Close the open front of a jib arm and, with the same part, two inspection windows in its roof.

The arm is a hollow section, 80 mm wide and 100 mm high. Take the middle of its front end as zero, forward as plus. A rope pulley, 88 mm across, is centred at −33 and so stands 11 mm out of the end. The rope drops at +7 through a guide plate, which narrows to 24 mm at the front and whose top lies 50 mm below the centre line; the way down must stay open.

The windows are 60 mm across, centred at −208 and −101. The roof has M4 threads at −245 and −30, 22 mm either side of the middle. Another cover ends at −268.

Fingers and dust must stay out, and the part gets knocked when the arm swings into things. It comes off whenever the rope is inspected. 200 a year.

One piece of 2 mm S235, laser cut and folded five times, covers both places, so one set of four screws opens everything the inspector needs.

Two 45° bends lead from the upright front over a slope to a 256 mm tab on the roof. The tab is 72 mm wide, which laps the windows by 6 mm at each side, and it ends 17.5 mm past the rear one, clear of the other cover.

Two 90° bends make the cheeks. They lie flush with the arm's flanks and stop 0.5 mm from its end, so that the cover seats on the roof alone. The front's inner face clears the pulley's rim by 11.5 mm. Without a bottom, and with a front that ends 22 mm above the guide plate, a finger would fit through that gap, and past the narrow guide plate from below, to where the rope runs onto the pulley. So the front comes down 20 mm further and a fifth fold turns a floor 22 mm back toward the arm, 2 mm above the guide plate, with the cheeks carried down to it. A slot in the floor, 12 mm wide, 13 mm deep and open toward the arm, lets the 4 mm rope through with 4 mm to spare at each side; the guide plate lies under it and keeps fingers out. The floor reaches 10.5 mm behind the front of the pulley's rim, so the cover slides 15 mm forward before it lifts off.

Dust would also get in by the slits that the folds leave at the cheeks, 3.5 mm along the slope and 3.6 mm along the floor. All four are filled with polyurethane sealant, which gives when the cover is knocked. Fine dust can still pass the 2 mm under the floor, the 0.5 mm at the arm's end and the rope's way down.

The part in build123d (millimetres):

```python
"""Tip cover. The origin lies on the arm's centre line, 22 mm in front of its end; x runs forward and z up."""

from build123d import *

OUTER_REACH = 1100
OUTER_W = 80
OUTER_H = 100
NOSE = OUTER_REACH + 15
NOSE_CHAMFER = 22
SMALL_SCREW = 4
COVER_T, COVER_W, COVER_TAB, COVER_GAP, COVER_SCREW_X, COVER_SCREW_Y = 2, 72, 256, 0.5, (848, NOSE - 52), 22
COVER_FLOOR = COVER_T + 2 - OUTER_H / 2  # the floor's upper face; its lower one is 2 mm above the guide plate
ROPE_SLOT_W, ROPE_SLOT_L = 12, 13  # open toward the arm, so that the cover comes off while the rope stays
CLEAR = {4: 4.5, 5: 5.5, 6: 6.6, 8: 9, 10: 11, 12: 13.5}
DOWN = (Align.CENTER, Align.CENTER, Align.MAX)


def outline(points, plane=Plane.XY, radius=0):
    """A closed outline, with its corners rounded if a radius is given."""
    with BuildSketch(plane) as sketch:
        Polygon(*points, align=None)
        if radius:
            fillet(sketch.vertices(), radius)
    return sketch.sketch


def bent_section(inside, thickness, radius, plane):
    """The section of a bent sheet whose inner face follows a line that keeps turning left."""
    ways = [(Vector(b) - Vector(a)).normalized() for a, b in zip(inside, inside[1:])]
    normals = [Vector(w.Y, -w.X) for w in ways]
    mitres = [normals[0], *((m + n) / (1 + m.dot(n)) for m, n in zip(normals, normals[1:])), normals[-1]]
    outside = [Vector(p) + m * thickness for p, m in zip(inside, mitres)]
    with BuildSketch(plane) as sketch:
        with BuildLine():
            FilletPolyline(*inside, radius=radius)
            FilletPolyline(*outside, radius=radius + thickness)
            Line(inside[0], outside[0])
            Line(inside[-1], outside[-1])
        make_face()
    return sketch.sketch


def holes(diameter, places, depth=None):
    """Holes along z at the places: right through, or from each place down to a depth."""
    with Locations(*places):
        if depth:
            Cylinder(diameter / 2, depth, align=DOWN, mode=Mode.SUBTRACT)
        else:
            Hole(diameter / 2)


COVER_SCREWS = [(x, s * COVER_SCREW_Y) for x in COVER_SCREW_X for s in (-1, 1)]


def cover_line():
    """Side view of the nose's inner face, from the floor's edge at the arm to the end of the tab, which covers the rope's windows."""
    front, back, shoulder = COVER_GAP, COVER_GAP - NOSE_CHAMFER, OUTER_H / 2 - NOSE_CHAMFER
    return [(back, COVER_FLOOR), (front, COVER_FLOOR), (front, shoulder), (back, OUTER_H / 2), (back - COVER_TAB, OUTER_H / 2)]


def cheek_line():
    """The nose's inner face, seen from above."""
    front, back, y = COVER_GAP, COVER_GAP - NOSE_CHAMFER, OUTER_W / 2 - COVER_T
    return [(back, -y), (front, -y), (front, y), (back, y)]


def cheek_edge():
    """A cheek's upper edge: at the tube, and where its bend begins."""
    back, root, short = COVER_GAP - NOSE_CHAMFER, COVER_GAP - COVER_T, OUTER_H / 2 - NOSE_CHAMFER - COVER_T
    return (back, short + root - back), (root, short)


(back, tall), (root, short) = cheek_edge()
low = COVER_FLOOR + 1.5 * COVER_T  # the cheeks' lower edge, clear of the floor's bend; sealant fills the slits here and along the slope
with BuildPart() as cover:
    extrude(bent_section(cheek_line(), COVER_T, COVER_T, Plane.XY), amount=tall, both=True)
    extrude(outline([(back, low), (NOSE_CHAMFER, low), (NOSE_CHAMFER, short), (root, short), (back, tall)], Plane.XZ),
            amount=OUTER_W, both=True, mode=Mode.INTERSECT)
    extrude(bent_section(cover_line(), COVER_T, COVER_T, Plane.XZ), amount=COVER_W / 2, both=True)
    holes(CLEAR[SMALL_SCREW], [(x - NOSE, y) for x, y in COVER_SCREWS])
    with BuildSketch(Plane.XY.offset(COVER_FLOOR)):  # the rope's slot
        SlotCenterPoint((back, 0), (back + ROPE_SLOT_L - ROPE_SLOT_W / 2, 0), ROPE_SLOT_W)
    extrude(amount=2 * COVER_T, both=True, mode=Mode.SUBTRACT)

result = cover.part
```
